An M6 screw with a 14 mm knurled head sets the length in a hand tool, and it needs a nut to hold the setting against the block it screws into. The block's front face, our datum, is 12.2 mm wide and flat to 4 mm above the screw's axis. At the longest setting in use the screw's head stands 11 mm in front of it, and the nut has to fit in between.

The screw's thread stops 1.5 mm short of its head. When loosened, the nut should run to within 1 mm of the head. Fingers tighten it, reaching down between walls 18.8 mm apart.

In the worst case the full 3 kN push on the screw passes through the nut into the block. Hands may be wet and cold. 50,000 a year, as cheaply as possible.

Being cheap and round, this is a bar-turning job: 11SMnPb30 free-cutting steel, knurled, drilled, tapped and parted off in one set-up, then blackened.

The nut is 9 mm long, which leaves 2 mm free at the longest setting. A straight knurl, 14 mm across and 5 mm wide, gives wet fingers a hold and leaves 2.4 mm to each wall.

Towards the block it ends in a 12 mm collar, nearly as wide as the face it bears on. Its top stands over the face's upper edge, which leaves about 73 mm² in contact: at 3 kN, 3000 / 73 = 41 MPa. A 1 mm neck separates collar and knurl.

The end towards the screw's head has a countersink 7.6 mm wide and 0.8 mm deep. The nut's thread therefore begins 0.8 mm in, and the nut can run up to 0.7 mm from the head before it reaches the end of the screw's thread.

The model, in FreeCAD:

```python
"""Locknut. z = 0 is its end towards the screw's head; the collar meets the block's front face at z = NUT_L."""

import FreeCAD as App
import Part
from FreeCAD import Vector

THREAD_D = 6
KNURL_D, KNURL_L, KNURL_TEETH, KNURL_DEPTH, CHAMFER = 14, 5, 44, 0.3, 0.5
NUT_L, COLLAR_D, NECK_L = 9, 12, 1
SINK_D = 7.6                                        # lets the nut run up over the thread's end
KNURL_RIM = [(KNURL_D / 2 - CHAMFER, 0), (KNURL_D / 2, CHAMFER), (KNURL_D / 2, KNURL_L - CHAMFER), (KNURL_D / 2 - CHAMFER, KNURL_L)]


def turned(profile):
    """Corners (radius, z) revolved about z."""
    points = [Vector(r, 0, z) for r, z in profile]
    face = Part.Face(Part.makePolygon(points + points[:1]))
    return face.revolve(Vector(0, 0, 0), Vector(0, 0, 1), 360)


corners = [
    Vector(KNURL_D / 2 + KNURL_DEPTH, 0, 0),
    Vector(KNURL_D / 2, KNURL_DEPTH, 0),
    Vector(KNURL_D / 2 - KNURL_DEPTH, 0, 0),
    Vector(KNURL_D / 2, -KNURL_DEPTH, 0),
]
flute = Part.Face(Part.makePolygon(corners + corners[:1])).extrude(Vector(0, 0, KNURL_L))
flutes = [
    flute.rotated(Vector(0, 0, 0), Vector(0, 0, 1), 360 * i / KNURL_TEETH)
    for i in range(KNURL_TEETH)
]

collar, neck_end = COLLAR_D / 2, KNURL_L + NECK_L
nut = turned([
    (THREAD_D / 2, (SINK_D - THREAD_D) / 2),
    (SINK_D / 2, 0),
    *KNURL_RIM,
    (collar - CHAMFER, KNURL_L),
    (collar - CHAMFER, neck_end),
    (collar, neck_end + CHAMFER),
    (collar, NUT_L),
    (THREAD_D / 2, NUT_L),
]).cut(flutes)

result = nut
Part.show(result)
```
